An intercooler is brazed from flat layers, air and water in turn. You have the water layer's edge: whatever keeps coolant in and sends it past the whole air side.

The sheets above and below are 112 mm wide and 106 mm high. From their lower left corner, coolant comes in through a 12 mm hole at (40, 16) and goes out through another at (72, 16). The air runs behind the sheets between heights 28 and 100. Two packs of folded fins, 3 mm high, lie in your layer from height 28 to 78. One spans 6.5 to 52.5 mm across, the other 59.5 to 105.5 mm. Coolant is at up to 65 °C, the charge air at 155 °C. The layer must braze tight all round, in one furnace run with the aluminium fins. Each cooler has six such layers; that is 1,800 a year. The sheets are 3003 brazing sheet, whose cladding is the filler. On its outer side the first layer meets a side plate without holes instead, and the last layer the port plate; both plates are plain 3003.

Both ports are at the bottom, so left alone the coolant would cut straight across from one to the other. A rib between them makes it rise through one fin pack and fall through the other. The rib is 6 mm wide, fits between the packs and ends at 78 mm, level with their tops. Above it a gap of 22 mm lets the flow turn.

The border is 6 mm wide all round, which gives the braze a broad land. The thickness is 3 mm, equal to the fins, so that sheets, fins and frame all touch when the pile is clamped.

Rib and border are one piece. Loose bars would leave joints at each corner and could shift in the furnace. The piece is cut by laser from 3003 sheet, which brazes well with the fins. Inside corners have 6 mm radii, and the rib's end has 2 mm ones.

Plain 3003 brings no filler of its own. Four of the six frames get it from the sheets on both faces, but the side plate and the port plate have none to give, and the first and the last frame would leak there. So before the pile is clamped, a 0.1 mm aluminium-silicon brazing foil is laid over the whole inner face of both plates, with the port holes cut out of the port plate's. It lies under frame and fins alike, so that all still touch, and the fins braze to the plates too.

The model, in build123d:

```python
"""Water frame. The water rises on one side of the rib, and falls on the other.

Drawn flat in the engine's coordinates: the lower left corner of the sheets is at (-15, 122), and height runs along y.
In the first and the last layer, a 0.1 mm brazing foil lies between the frame and the outer plate.
"""

import math
from typing import NamedTuple
from build123d import *

X, Y, Z = Vector(1, 0, 0), Vector(0, 1, 0), Vector(0, 0, 1)
CUT = Mode.SUBTRACT
COOLER_Y = (356, 436)
COOLER_Z = (122, 228)
COOLER_PORTS = [Vector(x, COOLER_Y[1], 138) for x in (25, 57)]


def facing(at, way):
    return Plane(origin=at, z_dir=way).location


def plane_at(axis, level):
    """The sketch plane across an axis. Its sizes are (y, z) across X, (x, z) across Y and (x, y) across Z."""
    return {"X": Plane.YZ.offset(level), "Y": Plane.XZ.offset(-level), "Z": Plane.XY.offset(level)}[axis]


def prism(axis, corners, span, mode=Mode.ADD, grow=0, taper=0):
    """An outline of corners (u, v) or (u, v, radius), extruded over the span."""
    with BuildSketch(plane_at(axis, span[0])) as outline:
        with BuildLine():
            Polyline([c[:2] for c in corners], close=True)
        make_face()
        for u, v, radius in (c for c in corners if len(c) > 2 and c[2]):
            fillet(outline.vertices().sort_by_distance((u, v))[0], radius)
        if grow:
            offset(amount=grow)
    way = {"X": X, "Y": Y, "Z": Z}[axis] * math.copysign(1, span[1] - span[0])
    extrude(outline.sketch, abs(span[1] - span[0]), dir=way, taper=taper, mode=mode)


def oblong(us, vs, r=0):
    return [(us[0], vs[0], r), (us[1], vs[0], r), (us[1], vs[1], r), (us[0], vs[1], r)]


def about(middle, size):
    return middle - size / 2, middle + size / 2


def inset(span, by):
    return span[0] + by, span[1] - by


def block(xs, ys, zs, r=0, axis="Z", mode=Mode.ADD, taper=0):
    """A block whose edges along the axis are rounded."""
    us, vs, span = {"X": (ys, zs, xs), "Y": (xs, zs, ys), "Z": (xs, ys, zs)}[axis]
    prism(axis, oblong(sorted(us), sorted(vs), r), span, mode, taper=taper)


def bosses(points, way, d, length, mode=Mode.ADD):
    with Locations(*[facing(p, way) for p in points]):
        Cylinder(d / 2, length, align=(Align.CENTER, Align.CENTER, Align.MIN), mode=mode)


def bores(points, way, d, depth):
    bosses(points, way, d, depth, CUT)


def bore(at, way, d, depth):
    bores([at], way, d, depth)


class Fins(NamedTuple):
    thickness: float
    pitch: float
    height: float
    count: int
    length: float


AIR_FINS = Fins(0.15, 0.65, 8, 110, 112)
WATER_FINS = Fins(0.2, 0.75, 3, 62, 50)
COOLER_LAND = 6
WATER_PORT_D = 12
CORE_X, AIR_PASSAGE_Z = about(sum(COOLER_PORTS, Vector()).X / 2, AIR_FINS.length), (150, COOLER_Z[1] - COOLER_LAND)


def core_plate(zs, t, ports=()):
    block(CORE_X, zs, (0, t))
    for port in ports:
        bore((port.X, port.Z, 0), Z, WATER_PORT_D, t)


(x0, x1), (z0, z1), rib, turn = inset(CORE_X, COOLER_LAND), inset(COOLER_Z, COOLER_LAND), about(sum(CORE_X) / 2, COOLER_LAND), AIR_PASSAGE_Z[0] + WATER_FINS.length
with BuildPart() as frame:
    core_plate(COOLER_Z, WATER_FINS.height)
    prism("Z", [(x0, z0, 6), (rib[0], z0, 6), (rib[0], turn, 2), (rib[1], turn, 2), (rib[1], z0, 6), (x1, z0, 6), (x1, z1, 6), (x0, z1, 6)], (0, WATER_FINS.height), CUT)

result = frame.part
```
